Three of these tubes make up the six passes of a small evaporator that chills moist air, frosts over and thaws again, with R600a inside at up to 5 bar; 6,000 are needed a year. The coil has 41 aluminium fins in a pack 300.5 mm long, with 7.91 mm holes 25 mm apart that must grip the tube, and a 1 mm end plate at each end with 7.94 mm seats. At one end, connecting tubes of 6.35 mm outside diameter, and in one place a 6.4 mm reducer, enter the open ends by 8 mm and are brazed there, and duct walls stand 223.5 mm to either side of the pack's middle.

Copper conducts well, bends tightly and brazes to the connecting tubes. Slid in loose and then expanded to 8 mm outside, the tube is 0.09 mm over the fin holes, so the fins are in firm contact without solder. A 0.75 mm wall leaves a bore of 6.5 mm, in which a 6.35 mm tube fits with a good brazing gap, and no coupling is needed. Pressure hardly matters: 0.5 × 3.25 / 0.75 is about 2 MPa.

Bending two passes from one tube leaves no joints at the far end. The legs are 25 mm apart, so the centre line turns at 12.5 mm. The outer wall stretches by 4 / 12.5 = 32%, which asks for annealed tube.

The legs stay straight for 8 mm past the fins before the turn, clear of the end plate. The open ends stand 24 mm past the pack: 8 mm for the joint, the rest to keep the flame off the fins.

The model, in CadQuery:

```python
"""Evaporator hairpin."""

import math
import cadquery as cq

PASS_PITCH = 25
EVAPORATOR = (41, 7.5, 32, 0.5)
TUBE = 8
TUBE_WALL = 0.75
TUBE_END = 24


def pack(fins):
    return (fins[0] - 1) * fins[1] + fins[3]


def u_path(ends, turn):
    r = PASS_PITCH / 2
    return (
        cq.Workplane("XZ")
        .moveTo(ends, -r)
        .lineTo(turn, -r)
        .threePointArc((turn + math.copysign(r, turn - ends), 0), (turn, r))
        .lineTo(ends, r)
    )


def hairpin_path(fins):
    return u_path(pack(fins) / 2 + TUBE_END, -pack(fins) / 2 - 8)


path = hairpin_path(EVAPORATOR)
d = TUBE
wall = TUBE_WALL

result = (
    cq.Workplane("ZY", origin=(pack(EVAPORATOR) / 2 + TUBE_END, 0, -PASS_PITCH / 2))
    .circle(d / 2)
    .circle(d / 2 - wall)
    .sweep(path)
)
```
